Every wheel station on a tracked chassis has one fixed axle with a wheel on each side. The boss joins that axle to the frame and is the middle of the stack clamped along it.

- Axle: ground to 24.98 mm, and it must fit without shake.
- The innermost bearings of the two wheels stand 98 mm apart. Between each bearing and the boss sits a hardened sleeve, 32 mm outside and 11 mm long, on which the wheel's seal runs.
- The wheels' inner faces, with the seal lips just inside them, are 80 mm apart.
- The boss is welded into either a 40 × 60 mm box tube with 4 mm walls or a 20 mm plate; the hole is cut to suit it.
- On rough ground one station may carry 7.5 kN, at worst all on one wheel, whose tread is centred 57.5 mm from the middle.
- Mud and water all round.
- 1,000 a year.

The stack fixes the length: 98 − 2 × 11 = 76 mm. Each end then stands 2 mm from the wheel's face, and a 40 mm outside diameter covers the 32 mm sleeve and shields the seal's lips from stones.

That diameter also gives the strength. With all 7.5 kN on one wheel and the boss held only by the 20 mm plate, the lever is 47.5 mm. The moment of 356 N m over 5,320 mm³ makes 67 MPa.

It is turned from S355 bar, which welds readily to the frame. Welding distorts the bore, so the 25 mm size is reamed afterwards. The end faces are turned square, because they pass the clamping force to the sleeves and bearings. All edges have 0.5 mm chamfers, so that sleeves seat flat and the axle enters easily.

The model, in CadQuery:

```python
"""Axle boss."""

import cadquery as cq

BOSS_D = 40
WHEEL_IN = 40
B7205 = (25, 52, 15)
BOSS_L = 2 * (WHEEL_IN - 2)  # its ends shield the seals' lips, 2 mm off


boss = (
    cq.Workplane("XY", origin=(0, 0, -BOSS_L / 2))
    .circle(BOSS_D / 2)
    .circle(B7205[0] / 2)
    .extrude(BOSS_L)
    .edges("%CIRCLE")
    .chamfer(0.5)
)

result = boss
```
